- Carries both windings of a small mains transformer, insulates them and joins them to a circuit board.
- Datum: middle of the core's tongue; y along it, z up.
- Core: tongue 25.4 wide × 17.5 mm high. Outer legs start at x = ±25.4; end yokes run from y = ±19.05 to ±31.75. Underside at z = −8.75; the core, 0.5 kg, needs support from the board.
- Board face at z = −22.3. Twelve round 1 mm pins, knurled where the bobbin grips them, each with a 1.8 mm collar that holds the bobbin down on the board: rows at y = ±25.4, six at 7.62 mm pitch.
- Cover roof at z = 20.3, 48.2 × 35.8 mm inside.
- Two windings, mains and low voltage, each needing 112 mm² of section. Creepage between them at least 6 mm.
- Ends leave from the first, middle or last layer; first-layer ends must be shielded from the core.
- Up to 130 °C in a fault; flame retardant. Solder joints are washed.
- 2,000 a year.

Safety rests on the wall between the windings, so I put them side by side and leave that wall whole. It is 2.4 mm thick and 47.6 × 40 mm. Each chamber is 15 mm long, so a coil builds to 7.5 mm and the shortest path over the wall is 6.1 mm.

Glass-filled V0 PBT, injection moulded, gives walls, rails and supports in one piece. Two slides pulled along y shape the bore and the ends. The bore is 25.8 × 17.9 mm at its middle and widens by 0.5° a side towards both ends. The tube's flat walls are 1.2 to 1.4 mm.

Lead slots cut the end flanges, never the wall between the windings. The middle ones reach up to the tube for first-layer ends, and a 16 mm wide shelf keeps those off the core.

Ribs 1.4 mm thick carry the core on the pin rails. The pin holes are 0.99 mm for a press fit, and 0.8 mm feet let the joints vent and be washed.

The part in CadQuery (millimetres):

```python
"""Bobbin."""

import math

import cadquery as cq

LEG = 12.7
STACK = 17.5
CORE_Z = 22.3
BOBBIN_W, BOBBIN_L, BOBBIN_H = 47.6, 35.4, 40
FLANGE, BARRIER, DRAFT = 1.5, 2.4, 0.5
TUBE_W, TUBE_H, TUBE_R, TUBE_PLAY = 28.6, 20.6, 1.5, 0.4
RAIL_W, RAIL_L, RAIL_Y, RAIL_H, RIB_T = 46, 12.6, 16.4, 3.6, 1.4
STANDOFF_W, STANDOFF_H = 2, 0.8  # feet at the rails' ends let the solder joints vent and be washed
LEAD_SLOT_W, LEAD_SLOT_H, START_SLOT_H = 2.2, 9, CORE_Z - TUBE_H / 2  # the middle slots reach the tube
SHELF_W, SHELF_L = 16, 5  # shields the start leads from the core, with over 6 mm of creepage
PIN_D = 1
PIN_GRIP = 0.01
PIN_PITCH = 7.62
PIN_ROW = 25.4
COIL_PINS = [(-j * (k - 2.5) * PIN_PITCH, j * PIN_ROW) for j in (-1, 1) for k in range(6)]


def bobbin_bore():
    """The passage for the core's tongue, drafted toward both ends."""
    width, height = 2 * LEG + TUBE_PLAY, STACK + TUBE_PLAY
    growth = 2 * BOBBIN_L * math.tan(math.radians(DRAFT))
    return (
        cq.Workplane("XZ")
        .rect(width, height)
        .workplane(offset=BOBBIN_L)
        .rect(width + growth, height + growth)
        .loft(ruled=True)
        .mirror("XZ", union=True)
    )


def bobbin_underside():
    """The pin holes, and the gap between the rails' feet."""
    return (
        cq.Workplane("XY", origin=(0, 0, -CORE_Z))
        .rect(RAIL_W - 2 * STANDOFF_W, 2 * (RAIL_Y + RAIL_L + 1))
        .extrude(STANDOFF_H, taper=5)
        .pushPoints(COIL_PINS)
        .circle((PIN_D - PIN_GRIP) / 2)
        .extrude(RAIL_H)
    )


# tube
tube_x, tube_z = TUBE_W / 2, TUBE_H / 2
tube_top_x = tube_x - tube_z * math.tan(math.radians(DRAFT))
tube = (
    cq.Workplane("XZ")
    .polyline([
        (tube_x, 0), (tube_top_x, tube_z), (-tube_top_x, tube_z),
        (-tube_x, 0), (-tube_top_x, -tube_z), (tube_top_x, -tube_z),
    ])
    .close()
    .extrude((BOBBIN_L - FLANGE) / 2, both=True)
    .edges("|Y")
    .edges("<Z or >Z")
    .fillet(TUBE_R)
)

# flanges, and the barrier between mains and low voltage
flanges = (
    cq.Workplane("XY")
    .rect(BOBBIN_W, BARRIER)
    .rarray(1, BOBBIN_L, 1, 2)
    .rect(BOBBIN_W, 2 * FLANGE)
    .extrude(BOBBIN_H / 2, both=True, taper=DRAFT)
    .intersect(cq.Workplane("XY").box(2 * BOBBIN_W, BOBBIN_L, 2 * BOBBIN_H))
)

# pin rail
rail = (
    cq.Workplane("XZ", origin=(0, -RAIL_Y, -CORE_Z))
    .rect(RAIL_W, 2 * RAIL_H)
    .extrude(RAIL_L, taper=DRAFT)
    .intersect(
        cq.Workplane("XY", origin=(0, 0, -CORE_Z))
        .box(2 * BOBBIN_W, 2 * BOBBIN_L, BOBBIN_H, centered=(True, True, False))
    )
)

# ribs under the core
rib_l, rib_h = RAIL_Y + RAIL_L - (BOBBIN_L - FLANGE) / 2, CORE_Z - (STACK + RAIL_H) / 2
ribs = (
    cq.Workplane("XZ", origin=(0, rib_l - RAIL_Y - RAIL_L, -(STACK + rib_h) / 2))
    .rarray(RAIL_W - 2 * RIB_T, 1, 2, 1)
    .rect(RIB_T, rib_h)
    .extrude(rib_l, taper=DRAFT)
)

# shelf: the tube's floor goes on under the core
shelf = (
    cq.Workplane("XZ", origin=(0, -BOBBIN_L / 2, -TUBE_H / 2))
    .rect(SHELF_W, (TUBE_H - STACK) / 2, centered=(True, False))
    .extrude(SHELF_L, taper=DRAFT)
)

# lead slots; the barrier stays whole
slots = cq.Workplane("XZ", origin=(0, FLANGE - BOBBIN_L / 2, -CORE_Z))
for x, _ in COIL_PINS[:6]:
    height = START_SLOT_H if abs(x) < PIN_PITCH else LEAD_SLOT_H
    bottom = LEAD_SLOT_W / 2
    top = bottom - height / math.tan(math.radians(89))
    slots = slots.polyline(
        [(x - bottom, 0), (x + bottom, 0), (x + top, height), (x - top, height)]
    ).close()
slots = slots.extrude(FLANGE, both=True)

end = rail.union(ribs).union(shelf)
bobbin = (
    tube.union(flanges)
    .union(end)
    .union(end.mirror("XZ"))
    .cut(slots)
    .cut(slots.mirror("XZ"))
    .cut(bobbin_bore())
    .cut(bobbin_underside())
)

result = bobbin
```
